In a screw drive, a pair of ball bearings with 30 mm outer rings sits flush in the face of an aluminium block, and this piece keeps them there when the screw pulls outward with up to 1.4 kN. From the screw's axis, the block has M4 threads at (-21, -12), (21, -12) and (0, 25); 12 mm guide rods leave the same face at (±25, 20), a 16 mm spacer and screw turn in the middle, and a travelling nut stops 8 mm from the face. The drive is enclosed and dry, and 150 are built each year.

The job is to cover the edge of a ring without touching anything that turns. A flat plate does it, laser-cut from 3 mm stainless, with no bend and no machining.

The 25 mm centre hole overlaps the 30 mm ring by 2.5 mm all round and leaves 4.5 mm round the turning spacer. Three 4.5 mm holes match the threads, so each screw carries 1,400 / 3 = 470 N.

The outline is drawn tight round a 20 mm radius at the centre and 6 mm at each screw. A full disc out to the screws would have a radius of 31 mm and strike the guide rods, whose near sides are 26 mm from the axis. This outline clears them by about 6 mm. Plate and low screw heads together stand about 5 mm high, within the 8 mm before the nut.

The model, in OpenSCAD:

```openscad
// Retainer.

$fn = 192;

CLEAR = 4.5;  // M4
RETAINER_T = 3;
SCREW_Z = -18;
RETAINER_SCREWS = [[-21, -30], [21, -30], [0, 7]];
eps = 0.01;

corners = [for (p = RETAINER_SCREWS) [p[0], p[1] - SCREW_Z]];

// Holes through the plate.
module drill(d, spots) {
    for (p = spots)
        translate([p[0], p[1], -eps])
            cylinder(d = d, h = RETAINER_T + 2 * eps);
}

// The outline drawn tight round the ring and the screw lugs.
module outline() {
    for (p = corners)
        hull() {
            circle(r = 20);
            translate(p) circle(r = 6);
        }
}

difference() {
    linear_extrude(RETAINER_T) outline();
    drill(25, [[0, 0]]);
    drill(CLEAR, corners);
}
```
